At the nose of a CNC rotary table, this part holds the outer ring of a 120 mm crossed roller bearing in the housing's bore and carries two 90×110×7 mm lip seals, one against flood coolant and one against the oil bath. Measured back from the spindle's face, the bearing starts at 31 mm, the spindle's 105 mm rim ends at 15 mm, and the housing's seat lies at 24 mm, in a recess 2 mm deep and 153 mm across with a flat 70 mm below the axis; eight M6 threads lie on a 139 mm circle, 25 degrees either side of the vertical and horizontal. A pointer needs two M3 threads at 12 mm, 20 mm apart and 57.5 mm above the axis; thrust presses the bearing away from this part, which must come off for new seals, and 1,200 are made a year.

The screws must press on the bearing and on nothing else. The spigot therefore reaches the bearing while the flange, 11.5 mm thick, still stands 0.5 mm off the housing's seat.

The spigot is 119.96 mm across for the 120 mm bore. Its groove leaves 1.5 mm for a 2 mm O-ring, which keeps the oil in. The seals sit in a 110 mm bore behind a lip of 106 mm. That lip passes 3 mm over the spindle's rim with 0.5 mm of gap all round, so most chips stay off the outer seal.

The flat at 69.5 mm meets the one in the recess, and the ring goes in only with the pointer's threads on top. The screw heads are sunk 6.5 mm. Two M6 jacking threads start the ring out of the housing; the spindle comes out with it, because the seals can't pass its 105 mm rim.

It is C45, turned from tube, with spigot and seal seat cut in one chucking so that the seals run true to the bearing.

The part in OpenSCAD (millimetres):

```openscad
// Front ring. z is measured back from the spindle's face; y points down, so the flat lies at +y and the pointer's threads at -y.

$fn = 96;
eps = 0.01;

PITCH = [[3, 0.5], [6, 1]];
CLEAR = 6.6;
COUNTERBORE = 11;
FIT = 0.04;
NIP = 0.5;    // gap behind a piece that clamps a bearing, so that its screws bear on the bearing alone
POINT = 0.3;  // height of a drill's point, in diameters

FACE_D = 105;
RING_D = 152;
RING_Y = 12;
RING_SEAT = 24;
RING_FLAT = 69.5;
RING_CIRCLE = 139;
RING_ANGLES = [for (quarter = [0 : 90 : 270], a = [25, 65]) quarter + a];
FRONT_SEAL = 110;  // outside; two stand back to back, against coolant and oil
FRONT_SEAL_Y = 16;
MAIN_BEARING = 120;
MAIN_Y = 31;
POINTER_HOLES = 20;
POINTER_HOLE_R = 57.5;

// A ring groove: its floor's diameter, where it starts and its width
GROOVE_FLOOR = MAIN_BEARING - 3;
GROOVE_Z = RING_SEAT + 2;
GROOVE_W = 2.65;

module profile() {
    bore = (FACE_D + 1) / 2;
    seal = FRONT_SEAL / 2;
    rim = RING_D / 2;
    spigot = (MAIN_BEARING - FIT) / 2;
    back = RING_SEAT - NIP;

    difference() {
        polygon([
            // bore, from the top down
            [seal + 0.5, MAIN_Y],
            [seal, MAIN_Y - 0.5],
            [seal, FRONT_SEAL_Y],
            [bore, FRONT_SEAL_Y],
            [bore, RING_Y + 0.5],
            [bore + 0.5, RING_Y],
            // outside, from the bottom up
            [rim - 0.8, RING_Y],
            [rim, RING_Y + 0.8],
            [rim, back - 0.3],
            [rim - 0.3, back],
            [spigot, back],
            [spigot, MAIN_Y - 0.5],
            [spigot - 0.5, MAIN_Y]
        ]);
        translate([GROOVE_FLOOR / 2, GROOVE_Z])
            square([MAIN_BEARING - GROOVE_FLOOR, GROOVE_W]);
    }
}

// A drilled hole with its point, upwards from z = 0
module drill(d, depth) {
    rotate_extrude()
        polygon([
            [0, -eps],
            [d / 2, -eps],
            [d / 2, depth],
            [0.01, depth + POINT * d],
            [0, depth + POINT * d]
        ]);
}

// Under a thread the drill leaves two pitches for the tap's lead
module tapped(m, depth) {
    pitch = lookup(m, PITCH);
    translate([0, 0, -eps])
        cylinder(d = m, h = depth + eps);
    drill(m - pitch, depth + 2 * pitch);
}

module clear(depth, sunk) {
    translate([0, 0, -eps])
        cylinder(d = COUNTERBORE, h = sunk + eps);
    drill(CLEAR, depth);
}

difference() {
    rotate_extrude($fn = 360)
        profile();

    // flat
    translate([-RING_D / 2, RING_FLAT, RING_Y - 1])
        cube([RING_D, RING_D, MAIN_Y - RING_Y + 2]);

    // ring holes
    for (a = RING_ANGLES)
        rotate([0, 0, a])
            translate([RING_CIRCLE / 2, 0, RING_Y])
                clear(RING_SEAT - RING_Y, 6.5);

    // jacking taps
    for (a = [0, 180])
        rotate([0, 0, a])
            translate([RING_CIRCLE / 2, 0, RING_Y])
                tapped(6, RING_SEAT - RING_Y + 1);

    // pointer taps
    for (s = [-1, 1])
        translate([s * POINTER_HOLES / 2, -POINTER_HOLE_R, RING_Y])
            tapped(3, 7);
}
```
